The front of a 3 kg cleaning robot rests on one small trailing roller. It turns on a fixed 3.0 mm steel axle, 10 mm above the floor, between two fork cheeks 12.7 mm apart. From the axle, the fork and the head of its stem leave 10.5 mm above and 11 mm behind. The roller carries up to about 10 N at 0.3 m/s, swivels on the spot under load, and meets hair, grit, water and sill edges. It must not scratch or mark wooden floors, and nobody will oil it. Yearly need: 30,000.

Running dry on steel in dirt points to nylon: it is tough, slides without oil and leaves no marks. The pressure on the axle is only 10 N / (3 × 12 mm) = 0.28 MPa. The axle's height fixes the diameter at 20 mm. The hub is 12 mm long and guides the roller with 0.35 mm to each cheek; the rim is 0.3 mm shorter per side, so only the small hub can rub. The bore is 3.24 mm, loose enough for fine grit. I crown the tread and slope its edges, so it swivels on a narrow band and no sharp corner meets the floor. A solid roller would sink and go out of round in the mould. A 2 mm web between hub and rim avoids that. The mould has to part at the crown, where the roller is widest, and that is the very line that runs on the floor: a fin of flash there would scratch wood. Flash and mismatch at this line must therefore stay within 0.05 mm, and the rollers are to be tumbled after moulding until no edge can be felt.

The model, in CadQuery:

```python
"""Caster roller."""

import cadquery as cq

CASTER_D = 20.0
CASTER_W = 12.0

r, half = CASTER_D / 2, CASTER_W / 2
section = [(1.62, half), (3.4, half), (3.6, 1), (7.2, 1), (7.4, half - 0.3), (r - 0.9, half - 0.3), (r - 0.1, half - 2.5)]

result = (
    cq.Workplane("XZ")
    .polyline(section + [(r, 0)] + [(x, -z) for x, z in section[::-1]])
    .close()
    .revolve(360, (0, 0, 0), (0, 1, 0))
)
```
